Body of an 11 kW servo motor, IP67. It sheds about 300 W of copper loss, plus iron loss, to still air. Keep within 220 mm square. Depths run from the front face; angles and sides are seen from the front.

- Wound steel core: 195.3 diameter, 42 to 212 deep, entering from the front; holds 175 Nm at 100 °C.
- End covers: 264 apart; spigots 195.9 front, 191.9 rear, each with a 2 mm O-ring; four M10 per end on a 224 circle from 60°; 4 mm dowels at radius 104, 55° front, 64° rear.
- Machine bolts: 18 mm heads at 45° on a 235 circle.
- Top, 110 above axis: cable box at 231 deep, with 34 mm lead sleeve and four M4 on a 44.5 square through bare 8.5 mm collars; M5 earth lug, 12 wide, at 201, 10 right, pointing back-left 62° off the shaft line; M8 eyebolts at 85, 56 left, and 155, 56 right.

2,000 a year.

The outside is the same along the whole length, so I extrude it in 6063-T6, saw it and machine the rest. Fins fill three faces, and a single one stands on top. The corners are cut back to 107.5 mm from the axis, which clears the bolt heads by 1 mm.

The core's seat is bored to 195 mm, 0.3 mm under the core, and the housing is shrunk on hot. At 100 °C about 0.12 mm of grip remains; with a 7 mm wall that holds about 3000 Nm. The front bore is 196 mm, so the core drops freely to its seat; the rear bore is 192 mm and leaves a shoulder to stop it.

Each mouth has a rebate 3 mm long for the O-ring. The M10 threads are 24 mm deep, 2.4 diameters, because the metal is soft.

All top screw holes are blind, to keep water out. The earth hole's tip stays about 1 mm from the core's bore. Shallow milled seats, 0.3 mm deep, give the lug and collars bare metal.

The part in build123d (millimetres):

```python
"""Housing.

z = 0 is the front face, on the shaft's axis; Z points forward and Y up, so depths are negative. Names that end in _x,
and the first number of each spot on top, count from a plane 20 mm ahead of that face.
"""

import math
from build123d import *

frame = 220
half = frame / 2
lead_in = 0.5
PITCH = {2: 0.4, 2.5: 0.45, 3: 0.5, 4: 0.7, 5: 0.8, 6: 1, 8: 1.25, 10: 1.5, 16: 2}
CORE_DRILL = {2: 1.6, 2.5: 2.05, 3: 2.5, 4: 3.3, 5: 4.2, 6: 5, 8: 6.8, 10: 8.5, 16: 14}
drill_point = 140
rebate_h = 1.55
rebate_l = 3
housing_x, housing_l = -20, 264
face_half, corner_start, root_r = 66.5, 85.5, 104.5
boss_edge, land_half, lone_fin, rail_edge = 42, 32, -41, -49
fin_first, fin_pitch, fin_count, fin_tip, fin_root, fin_top = 33, 8, 13, 2, 3.2, 109.5
flute_pitch, flute_w, flute_h = 1.5, 1.1, 0.25
front_bore = 196
rear_bore = 192
seat_lead = 3
tie_circle = 224
tie_angle = 60
tie_d = 10
tie_thread = 24
dowel_r = 104
dowel_angle = 55
dowel_d = 4
dowel_in = 6
rear_dowel_angle = 64  # under a screw pad, where the rear bracket is thick enough for a blind hole
eye_spots = [(-105, -56), (-175, 56)]
eye_d = 8
eye_thread = 17
lead_hole_d = 34
earth_spot = (-221, 10)
earth_d = 5
earth_thread = 9.2
earth_pad_w, earth_pad_l, bare_h = 14, 10, 0.3  # the earth lug and the pedestal's feet bear on milled metal that is masked from the paint
core_x = -62
core_l = 170
stator_d = 195
power_x = -251
stop_seat_d = 9
POWER = dict(flange=57.2, holes=44.5, screw=4, thread=50.8, bore=45.2, front=22.2, rear_d=47.6, rear=7, insert=41, pin=5.7, cup=8, sunk=3.5)
pedestal_thread = 10.5
lug_angle = 242
core_end_x = core_x - core_l
DOWN = (Align.CENTER, Align.CENTER, Align.MAX)


def polar(r, angle):
    return r * math.cos(math.radians(angle)), r * math.sin(math.radians(angle))


def circle_of(d, count, start):
    return [polar(d / 2, start + 360 * k / count) for k in range(count)]


def square_of(pitch):
    return [(a * pitch / 2, b * pitch / 2) for a, b in ((1, 1), (-1, 1), (-1, -1), (1, -1))]


def quarter_turned(points, turns):
    for _ in range(turns):
        points = [(-y, x) for x, y in points]
    return points


tie_spots = circle_of(tie_circle, 4, tie_angle)
dowel_spot, rear_dowel_spot = polar(dowel_r, dowel_angle), polar(dowel_r, rear_dowel_angle)


def outline(points, plane=Plane.XY):
    """A sketch through the points; a third number rounds that corner."""
    with BuildSketch() as sketch:
        Polygon(*(p[:2] for p in points), align=None)
        for x, y, radius in (p for p in points if len(p) > 2):
            fillet(sketch.vertices().sort_by_distance((x, y, 0))[0], radius)
    return plane * sketch.sketch


def turned(points):
    """A body of revolution about Z through (radius, z) points."""
    with BuildPart() as body:
        revolve(outline(points, Plane.XZ), Axis.Z)
    return body.part


def point_h(d):
    return d / 2 / math.tan(math.radians(drill_point / 2))


def drill_depth(d, thread):
    """Full-diameter depth of the core hole under a blind thread."""
    return thread + 2 * PITCH[d]


def blind_hole(d, depth):
    return turned([(0, 0), (d / 2, 0), (d / 2, -depth), (0, -depth - point_h(d))])


def tapped_hole(d, thread):
    core, depth = CORE_DRILL[d], drill_depth(d, thread)
    return turned([(0, 0), (d / 2, 0), (d / 2, -thread), (core / 2, -thread), (core / 2, -depth), (0, -depth - point_h(core))])


def facing_back(spots, z):
    """Places for holes that enter a face which looks toward -Z."""
    return [Location((x, y, z), (180, 0, 0)) for x, y in spots]


def fluted(start, end, margin=1.2):
    """Points from start toward end along a face with fine grooves; the metal lies on the left."""
    a, b = Vector(start), Vector(end)
    along, length = (b - a).normalized(), (b - a).length
    inward, count = Vector(-along.Y, along.X), int((length - 2 * margin) / flute_pitch)
    points = [a]
    for k in range(count):
        middle = a + along * (length / 2 + flute_pitch * (k - (count - 1) / 2))
        points += [middle - along * flute_w / 2, middle + inward * flute_h, middle + along * flute_w / 2]
    return [(p.X, p.Y) for p in points]


def groove(right, left):
    """The floor between two fins, which follows the round wall, with its corners eased."""
    floor = lambda x: math.sqrt(root_r**2 - x**2)
    return [(right, floor(right) + 0.9), (right - 0.9, floor(right - 0.9)), (left + 0.9, floor(left + 0.9)), (left, floor(left) + 0.9)]


def fin(x):
    return [(x + fin_tip / 2, fin_top - 0.6), (x + fin_tip / 2 - 0.6, fin_top), (x - fin_tip / 2 + 0.6, fin_top), (x - fin_tip / 2, fin_top - 0.6)]


def housing_outline():
    """The extrusion's outside, anticlockwise: the top with its land and rails, then three finned faces."""
    boss = [*fluted((face_half, corner_start), (face_half, half - 1)), (face_half, half - 1),
            *fluted((face_half - 1, half), (boss_edge + 0.6, half)), (boss_edge + 0.6, half), (boss_edge, half - 0.6)]
    corner = fluted((-face_half, corner_start), (-corner_start, face_half))
    top = [*boss, *groove(boss_edge, land_half), (land_half, half - 0.6), (land_half - 0.6, half), (0.6 - land_half, half), (-land_half, half - 0.6),
           *groove(-land_half, lone_fin + fin_root / 2), *fin(lone_fin), *groove(lone_fin - fin_root / 2, rail_edge), (rail_edge, half - 0.6),
           *fluted((rail_edge - 0.6, half), (1 - face_half, half)), (1 - face_half, half), *fluted((-face_half, half - 1), (-face_half, corner_start)), *corner]
    finned, edge = list(boss), boss_edge
    for x in (fin_first - fin_pitch * k for k in range(fin_count)):
        finned += [*groove(edge, x + fin_root / 2), *fin(x)]
        edge = x - fin_root / 2
    finned += [(edge, corner_start + face_half + edge), *corner[1:]]
    return top + [p for k in (1, 2, 3) for p in quarter_turned(finned, k)]


def on_top(x, y):
    """A place on the housing's top face, in the housing's own frame."""
    return Location((y, half, x - housing_x), (-90, 0, 0))


pedestal_spots = [(power_x + x, y) for x, y in square_of(POWER["holes"])]
earth_pad = [(earth_spot[0] + x, earth_spot[1] + y) for x, y in ((0, 0), polar(earth_pad_l, lug_angle))]
front_rebate_r, rear_rebate_r, seat_z = front_bore / 2 + rebate_h, rear_bore / 2 + rebate_h, core_x + 1 - housing_x
housing_bore = [(front_rebate_r + lead_in, 0), (front_rebate_r, -lead_in), (front_rebate_r, -rebate_l), (front_bore / 2 + 0.3, -rebate_l), (front_bore / 2, -rebate_l - 0.3),
                (front_bore / 2, seat_z + seat_lead), (stator_d / 2, seat_z), (stator_d / 2, core_end_x - housing_x), (rear_bore / 2, core_end_x - housing_x)]
housing_rear_mouth = [(rear_rebate_r + lead_in, -housing_l), (rear_rebate_r, lead_in - housing_l), (rear_rebate_r, rebate_l - housing_l),
                      (rear_bore / 2 + 0.3, rebate_l - housing_l), (rear_bore / 2, rebate_l + 0.3 - housing_l)]

with BuildPart() as housing:
    extrude(outline(housing_outline()), housing_l, dir=(0, 0, -1))
    add(turned([(0, 0), *housing_bore, *housing_rear_mouth[::-1], (0, -housing_l)]), mode=Mode.SUBTRACT)
    with Locations(*tie_spots, *facing_back(tie_spots, -housing_l)):
        add(tapped_hole(tie_d, tie_thread), mode=Mode.SUBTRACT)
    with Locations(dowel_spot, *facing_back([rear_dowel_spot], -housing_l)):
        add(blind_hole(dowel_d, dowel_in + 1), mode=Mode.SUBTRACT)
    with Locations(on_top(power_x, 0)):
        Cylinder(lead_hole_d / 2, 20, align=DOWN, mode=Mode.SUBTRACT)
    with Locations(*(on_top(*spot) for spot in pedestal_spots)):
        Cylinder(stop_seat_d / 2, bare_h, align=DOWN, mode=Mode.SUBTRACT)
    with BuildSketch(Plane.ZX.offset(half)):
        SlotArc(Edge.make_line(*((x - housing_x, y) for x, y in earth_pad)), earth_pad_w)
    extrude(amount=-bare_h, mode=Mode.SUBTRACT)
    for spots, d, thread in ((eye_spots, eye_d, eye_thread), (pedestal_spots, POWER["screw"], pedestal_thread), ([earth_spot], earth_d, bare_h + earth_thread)):
        with Locations(*(on_top(*spot) for spot in spots)):
            add(tapped_hole(d, thread), mode=Mode.SUBTRACT)

result = housing.part
```
